This is the upper half of a one-hand spring clamp that presses a glass funnel onto its base. Datum: the 6.35 mm pivot pin, with the glass axis 43.5 mm in front of it.

- **Glass:** press on the back of a flange 58 mm across, 10.1 mm above the pin, evenly about the glass axis. The neck above it is 51 mm across. The clamp slides on from behind.
- **Opposite lever:** its ears are 42.8 mm over their outsides. Its handle drops at 63° from a point 19 mm behind and 14 mm below the pin.
- **Springs:** coils 21.3 mm across lie round the pin. Their legs push up at mid-width, 18 mm behind it, with 1.9 N m when closed and 3.26 N m at 25.7° open.
- **Hand:** 40 N at most. Stay within 126 mm behind the pin.

It is wiped with ethanol. 4,000 a year, and keep it light.

To keep it light I press it from 2.28 mm aluminium 5052-H32: a laser-cut blank, one forming tool, then trimming and in-line drilling of the ears.

- **Ears:** 43.8 mm between them, 0.5 mm a side outside the opposite ears.
- **Fork:** a 52.6 mm slot with a short lead-in leaves 0.8 mm a side round the neck. The walls flare by 21° to pass the flange.
- **Heels:** the prongs bear on a 60 mm radius, 43 mm in front of the pin. The force stays over the glass axis if the lever tilts slightly.
- **Handle:** it slopes down and reaches 109 mm behind the pin. With a 90 mm arm, 3.26 N m takes 36 N.
- **Root:** 34 mm wide and nearly flat, tapering to 24. It sees 36 × 82 / 29.5 = 100 MPa nominal, and more at its shoulders. Yield is at least 160, so it needs a load test.

The part in CadQuery (millimetres):

```python
"""Upper lever, with the pin along Y through the origin and the handle toward +X. Its plate is drawn level; in the closed clamp it leans down toward the fork by TOE."""

import cadquery as cq
from math import cos, hypot, radians, sin, tan

BASE_FLANGE = 11.5
MEMBRANE = 0.15
MEMBRANE_SQUEEZE = 0.02
SEAT_DEPTH = 0.8
FUNNEL_FLANGE = 9
NECK_R = 25.5
SHEET = 2.28  # for the load at the flat root of the handle
WALL_BEND, KINK_R, FORK_TIP, REAR = 2.3, 7, -57, 23
FORK_PLAY, MOUTH_LEAD = 0.8, 2.5  # the slots of the forks run straight to a short lead-in
EAR_R, EAR_LEAN, WALL_EDGE = 9, 20, 3.4
HANDLE_HALF, CROWN, KNEE_R, TIP_LENGTH, HANG_HOLE, HANG_FROM_TIP = 12, 5, 13, 24, 5, 14
HALF, KINK, FLARE, SLOT, RAKE, KNEE, SLOPE, LENGTH = 24.2, -6.5, 21, NECK_R + FORK_PLAY, 24, 37, -43, 96.5
ROOT, ROOT_R, TAPER, KNEE_CROWN = 17, 5, 45, 1.2
PIVOT_X, HEEL_R = 43.5, 60
TOE, LIFT, HEEL = 1.5, 3, -43
LOWER_TOE, LOWER_HEEL = 2.5, -33
STACK = BASE_FLANGE - SEAT_DEPTH + MEMBRANE - MEMBRANE_SQUEEZE + FUNNEL_FLANGE
HEEL_SAG = HEEL_R * (1 / cos(radians(LIFT / 2)) - 1)
JAW = (STACK - HEEL_SAG - HEEL * sin(radians(TOE)) - LOWER_HEEL * sin(radians(LOWER_TOE))) / (cos(radians(TOE)) + cos(radians(LOWER_TOE)))
PIVOT_HOLE = 6.5


def outline(corners, plane="XY", origin=(0, 0, 0)):
    """A closed wire from corners (u, v), ready to extrude; a third number rounds that corner."""
    points = [cq.Vector(corner[0], corner[1], 0) for corner in corners]
    face = cq.Face.makeFromWires(cq.Wire.makePolygon(points, close=True))
    for u, v, radius in (corner for corner in corners if len(corner) == 3):
        vertex = min(face.Vertices(), key=lambda p: (p.Center() - cq.Vector(u, v, 0)).Length)
        face = face.fillet2D(radius, [vertex])
    workplane = cq.Workplane(plane, origin=origin)
    return workplane.newObject([face.outerWire().moved(workplane.plane.location)]).toPending()


def both_sides(corners):
    return corners + [(x, -y, *radius) for x, y, *radius in reversed(corners)]


def channel(grow):
    """The room between the lever's walls, grown by so much; the walls flare toward the fork, and the prongs are set back from the heel."""
    front, back, side, top = FORK_TIP - 2, REAR + 1, HALF - SHEET + grow, JAW + grow
    kink = KINK + (grow - SHEET) * tan(radians(FLARE / 2))
    plan = [(front, side + (kink - front) * tan(radians(FLARE))), (kink, side, KINK_R + SHEET - grow), (back, side)]
    roof = [(front - 1, top + (HEEL - front + 1) * tan(radians(LIFT))), (HEEL, top, HEEL_R - grow), (back + 1, top)]
    above = outline(roof + [(back + 1, 2 * JAW), (front - 1, 2 * JAW)], "XZ").extrude(3 * HALF, both=True)
    return (
        outline(both_sides(plan))
        .extrude(JAW + 2 * SHEET, both=True)
        .cut(above)
        .edges()
        .filter(lambda edge: edge.Center().z > top - 1 and abs(edge.Center().y) > 1)
        .fillet(WALL_BEND + grow)
    )


def handle_section(y):
    """The handle cut lengthwise at y. Toward the edges its knee and its end shift, which crowns it."""
    slope, across, long = radians(SLOPE), (y / HANDLE_HALF) ** 2, 1.5 * LENGTH
    knee_drop, end_drop = KNEE_CROWN * across, (2 * CROWN - KNEE_CROWN) * across

    def face(z, sheet):
        knee, end = (KNEE + (drop + sheet * (hypot(1, 2 * drop / (y or 1)) - cos(slope))) / sin(slope) for drop in (knee_drop, end_drop))
        return [(EAR_R, z), (knee, z, KNEE_R - knee_drop - sheet), (end + long * cos(slope), z + long * sin(slope))]

    return outline(face(JAW + SHEET, 0) + face(JAW, SHEET)[::-1], "XZ", (0, y, 0)).val()


def pressing():
    """The lever as it leaves the press, before it is trimmed."""
    half = HALF - SHEET - WALL_BEND - 0.1  # the plate is flat between the bends of its walls
    window = cq.Workplane("XY", origin=(EAR_R + REAR / 2, 0, JAW)).box(REAR, 2 * half, 4 * SHEET)
    handle = cq.Solid.makeLoft([handle_section(y) for y in (-half, 0, half)])
    return channel(SHEET).cut(channel(0)).cut(window).union(cq.Workplane(obj=handle))


def fork_plan():
    """The lever from above: the slot round the neck with its lead-in, the shoulders and the handle."""
    wide, long = 3 * HALF, KNEE + LENGTH
    handle = [(REAR, ROOT, ROOT_R), (REAR + TAPER, HANDLE_HALF, 60), (long, HANDLE_HALF)]
    slot = [(SLOT - PIVOT_X, SLOT, SLOT - 1), (FORK_TIP + MOUTH_LEAD, SLOT, 3), (FORK_TIP, SLOT + MOUTH_LEAD, 3)]
    return outline(both_sides(slot + [(FORK_TIP, wide), (REAR, wide)] + handle))


def wall_scrap():
    """What is trimmed from the walls, seen from the side. The ear's flanks lean by EAR_LEAN and the lever's rake."""
    reach = EAR_R / sin(radians(90 + EAR_LEAN - RAKE) / 2)
    turn = radians(RAKE + EAR_LEAN - 90) / 2
    ear_x, ear_z = reach * sin(turn), -reach * cos(turn)
    throat_x = ear_x - (WALL_EDGE - ear_z) * tan(radians(EAR_LEAN))
    heel_z = ear_z + (REAR - ear_x) * tan(radians(RAKE))
    top, front, back = JAW - WALL_BEND, FORK_TIP - 1, REAR + 2
    edge = [(FORK_TIP, top), (FORK_TIP, WALL_EDGE, 2), (throat_x, WALL_EDGE, 7), (ear_x, ear_z, EAR_R), (REAR, heel_z, 4), (REAR, top)]
    return outline(edge + [(back, top), (back, -2 * JAW), (front, -2 * JAW), (front, top)], "XZ")


slope = radians(SLOPE)

# along the crown of the handle, from its knee
crown = cq.Plane(origin=(KNEE, 0, JAW + SHEET), xDir=(cos(slope), 0, sin(slope)), normal=(-sin(slope), 0, cos(slope)))

# rounded tip, trimmed straight down
tip_start = (KNEE + (LENGTH - TIP_LENGTH) * cos(slope), 0, -2 * LENGTH)
tip = cq.Workplane("XY", origin=tip_start).ellipse(TIP_LENGTH * cos(slope), HANDLE_HALF + 0.1).extrude(2 * LENGTH)
tip_scrap = (
    cq.Workplane("XY", origin=tip_start)
    .rect(LENGTH, 4 * HANDLE_HALF, centered=(False, True))
    .extrude(2 * LENGTH)
    .cut(tip)
)

hang_hole = cq.Workplane(crown).center(LENGTH - HANG_FROM_TIP, 0).circle(HANG_HOLE / 2).extrude(-CROWN)
pivot_hole = cq.Workplane("XZ").circle(PIVOT_HOLE / 2).extrude(3 * HALF, both=True)

result = (
    pressing()
    .intersect(fork_plan().extrude(2 * LENGTH, both=True))
    .cut(wall_scrap().extrude(3 * HALF, both=True))
    .cut(tip_scrap)
    .cut(hang_hole)
    .cut(pivot_hole)
)
```
